A monitor's column has a steel frame inside a plastic rear shell. This part closes the front. Positions are (across, height above the desk) in mm; depths run forward from the frame's front face.

- Opening in the rear shell: 140 wide at height 17, 134 at the top, which is at 458; top corners of 12 radius.
- The base's top surface is at height 17.
- Screw heads stand 3.1 forward at (±28, 28) and (±28, 84).
- The frame's front is flat to 46 either side of the middle and ends at height 454. Collars of 6 diameter, with the ends of their screws, stand up to 2.1 forward at (0, 143), (0, 440) and (±30, 435).
- The frame has 4.5 holes at (±30, 120) and (±30, 449), with screw bosses of the rear shell behind them.
- The swivelling neck passes 7.0 forward.
- Four 8.8 neck bosses pass through at ±22, 10 above and below a centre that travels from 294 to 404.
- A 3 mm pin enters at (±22, 140) and (±22, 242).
- No finger may get in.
- It is in full view. 50,000 a year.

The part has 7 mm between frame and neck, and must clear 3.1 mm screw heads. A 2 mm ABS face, held 3.5 mm off the frame, does that: 0.4 mm over the heads, and 1.5 mm left to the neck.

Six ribs, 1.2 mm thick, stand on the frame to back the face. Four are long, 10 and 42 mm from the middle; two run beside the slots, 30 mm from the middle. The outer two alone are not enough: a thumb's 10 N would bend the strip between the slots, 36 mm wide and 145 mm long, by about 3 mm, and the slots' outer edges, 15 mm from those ribs, would tip in too.

The long edges lie up to 27 mm outside the ribs, where there is no frame to stand on, and would also tip in. The rear shell's designer is asked to carry them on ribs inside the side walls: 1.2 mm thick, one every 40 mm of height, reaching 3 mm in from the wall and ending 2.1 mm behind the shell's front edge. That is 0.1 mm behind this part's 2 mm face.

At the four frame holes are round pockets. Each has a 2 mm floor that rests on the frame, and is 3.5 mm deep, so a 2.9 mm screw head lies below the surface. One screw then clamps cover, frame and rear shell together.

The outline follows the shell's opening with a 0.2 mm gap. Two slots of 8 x 145 mm let the neck bosses travel with 3.1 mm spare at each end. Slots of 10.5 mm, for round bosses, would keep out the 12 mm test finger but not a child's, which is 8.6 mm, and the moving neck could crush it at the slot's end. The neck's designer is asked for flats 6.6 mm apart on the sides of the bosses, along their whole length. They leave 0.7 mm to the slot on each side, and 1.3 mm of metal beside the M4 threads. Without them the 8.8 mm bosses do not enter the slots, so the neck must have them before this part is made. 3.3 mm holes take the pin.

It is injection-moulded, with every feature along the opening direction.

The part in OpenSCAD (millimetres):

```openscad
// Column front. z is the height above the desk; y runs back from the cover's outer face, so the frame's front face is at y = 5.5.

$fn = 96;
eps = 0.01;

SIDES = [-1, 1];
WALL = 2;
DRAFT = 1;
HEAD_Z = 404;
STEM_X = 22;
BASE_TOP = 17;
SHOULDER_R = 14;
COLUMN_LOW = [BASE_TOP + 0.3, 72];  // the rear shell's outside: z, half width
COLUMN_HIGH = [460, 69];
LIFT = 110;
FRAME_W = 100;
FRAME_Y = 5.5;
FRAME_TOP = 454;
SLOT_W = 8;  // keeps out a child's finger of 8.6 mm; the neck bosses need flats to run in it
SLOT_L = LIFT + 35;
LOCK_D = 3;
LOCK_Z = -52;
STOW_Z = 140;
LOCK_HOLES = [for (s = SIDES, z = [HEAD_Z - LIFT + LOCK_Z, STOW_Z]) [s * STEM_X, z]];  // in the upper ones the pin holds the neck at its lowest, in the lower ones it is stored
COLUMN_SCREWS = [for (s = SIDES, z = [120, 449]) [s * 30, z]];

// The plane at y, seen from behind: across, up, and its normal to the rear.
module upright(y) {
    translate([0, y, 0]) rotate([90, 0, 180]) children();
}

module column_outline(inset) {
    low = COLUMN_LOW[0];
    wide = COLUMN_LOW[1] - inset;
    high = COLUMN_HIGH[0] - inset;
    narrow = COLUMN_HIGH[1] - inset;
    r = SHOULDER_R - inset;
    hull() {
        offset(r = r) offset(delta = -r)
            polygon([[wide, low], [narrow, high], [-narrow, high], [-wide, low]]);
        polygon([[wide, low], [0, high - r], [-wide, low]]);  // keeps the lower corners sharp
    }
}

// Slots for the neck, and holes for the lock pin.
module lift_slots() {
    upright(-eps) linear_extrude(WALL + 2 * eps) {
        for (s = SIDES)
            translate([s * STEM_X, HEAD_Z - LIFT / 2])
                hull()
                    for (end = SIDES)
                        translate([0, end * (SLOT_L - SLOT_W) / 2]) circle(d = SLOT_W);
        for (p = LOCK_HOLES)
            translate(p) circle(r = LOCK_D / 2 + 0.15);
    }
}

// A rib with drafted sides, sunk into the wall by eps.
module rib(width, length) {
    height = FRAME_Y - WALL;
    root = [width, length] + 2 * eps * tan(DRAFT) * [1, 1];
    tip = [width, length] - 2 * height * tan(DRAFT) * [1, 1];
    translate([0, 0, -eps])
        linear_extrude(height + eps, scale = [tip[0] / root[0], tip[1] / root[1]])
            square(root, center = true);
}

module ribs() {
    upright(WALL)
        for (s = SIDES) {
            for (x = [10, FRAME_W / 2 - 8])
                translate([s * x, (BASE_TOP + FRAME_TOP) / 2])
                    rib(1.2, FRAME_TOP - BASE_TOP - 20);
            // beside the slots, and short to clear the frame's collars
            translate([s * 30, HEAD_Z - LIFT / 2])
                rib(1.2, SLOT_L);
        }
}

// A cone at each column screw, rising to the rear.
module screw_cones(r1, r2, height) {
    for (p = COLUMN_SCREWS)
        translate(p) cylinder(h = height, r1 = r1, r2 = r2);
}

difference() {
    union() {
        difference() {
            upright(0) linear_extrude(WALL) column_outline(WALL + 0.2);
            lift_slots();
        }
        ribs();
        upright(0) screw_cones(5.7, 5.5, FRAME_Y);
    }
    upright(-eps) screw_cones(3.9, 3.8, FRAME_Y - WALL + eps);
    upright(-eps) screw_cones(2, 2, FRAME_Y + 2 * eps);
}
```
